A plug-in unit takes its current from busbars 4.76 mm thick. At each bar two leaves, one on either side, must spread over the edge and grip by their own spring. You are designing that leaf.

Datum: the line where the leaves touch the bar. A copper stab, also 4.76 mm thick and 30 mm wide, stands between the leaves and ends 26 mm above the line. Two 4 mm rivets, 36 and 48 mm above it, hold both leaves to the stab. Insulating walls stand about 10 mm either side of the centre plane. From 10 mm above the line to their ends they have openings 31 mm wide, and the spread leaves must not touch them.

Each pair carries 60 A continuously. The unit is plugged in by hand, overhead, so the bar may arrive a few millimetres off centre. Dry indoor air. With six in each unit, the shop needs 18,000 a year.

Grip, current and 18,000 pieces a year point to a stamped spring strip. Phosphor bronze conducts well enough at this section and keeps its spring. The leaf is blanked, formed on the multi-slide and silver plated.

It is 30 mm wide, like the stab, and 1.21 mm thick. At the rivet holes two leaves leave 62 mm2, or about 1 A/mm2.

The pair stands 3.1 mm open, so the bar pushes each leaf out by 0.83 mm. Over the 36 mm to the first rivet that gives 3 x 110,000 x 4.43 / 36^3 x 0.83 = 26 N. Stress at the rivet hole is about 150 MPa.

Below the contact line the tips flare to a mouth of about 15 mm, which takes a bar 5 mm off centre. When spread, they face the walls' openings, which are about 0.5 mm wider than the leaf at each edge. The bends have an inside radius of two thicknesses, as spring-hard strip cracks on tighter ones.

The part in FreeCAD (millimetres):

```python
"""Stab leaf."""

import FreeCAD as App
import Part
from FreeCAD import Vector

LEAF = 1.21
BAR = 4.76
RIVET_HOLE = 4.2
STAB_WIDTH = 30
STAB_RIVETS = (36, 48)


def bent(path, width, thickness, radius):
    """Strip bent along a centre line, to the radius on that line."""
    path = [Vector(-width / 2, y, z) for y, z in path]
    lefts = [Vector(0, a.z - b.z, b.y - a.y).normalize() for a, b in zip(path, path[1:])]
    sides = []
    for offset in (thickness / 2, -thickness / 2):
        side = []
        last = path[0] + lefts[0] * offset
        for corner, before, after in zip(path[1:], lefts, lefts[1:]):
            turn = 1 if before.cross(after).x > 0 else -1
            centre = corner + (before + after) * (turn * radius / (1 + before.dot(after)))
            reach = offset - turn * radius
            start = centre + before * reach
            middle = centre + (before + after).normalize() * reach
            end = centre + after * reach
            side.append(Part.LineSegment(last, start).toShape())
            side.append(Part.Arc(start, middle, end).toShape())
            last = end
        side.append(Part.LineSegment(last, path[-1] + lefts[-1] * offset).toShape())
        sides.append(side)
    ends = []
    for point, left in ((path[0], lefts[0]), (path[-1], lefts[-1])):
        half = left * (thickness / 2)
        ends.append(Part.LineSegment(point + half, point - half).toShape())
    section = Part.Face(Part.Wire(sides[0] + [ends[1]] + sides[1][::-1] + [ends[0]]))
    return section.extrude(Vector(width, 0, 0))


def piercing(places, d):
    """What is punched out of the sheet that lies on the XZ plane."""
    return [Part.makeCylinder(d / 2, 2 * BAR, Vector(x, -BAR, z), Vector(0, 1, 0)) for x, z in places]


def contact_leaf(thickness, width, path, rivets, hole):
    leaf = bent(path, width, thickness, 2.5 * thickness)
    return leaf.cut(piercing([(0, z) for z in rivets], hole))


flat = (BAR + LEAF) / 2

result = contact_leaf(LEAF, STAB_WIDTH, [(flat, 56), (flat, 10), (2.1, 0), (8, -14)], STAB_RIVETS, RIVET_HOLE)
Part.show(result)
```
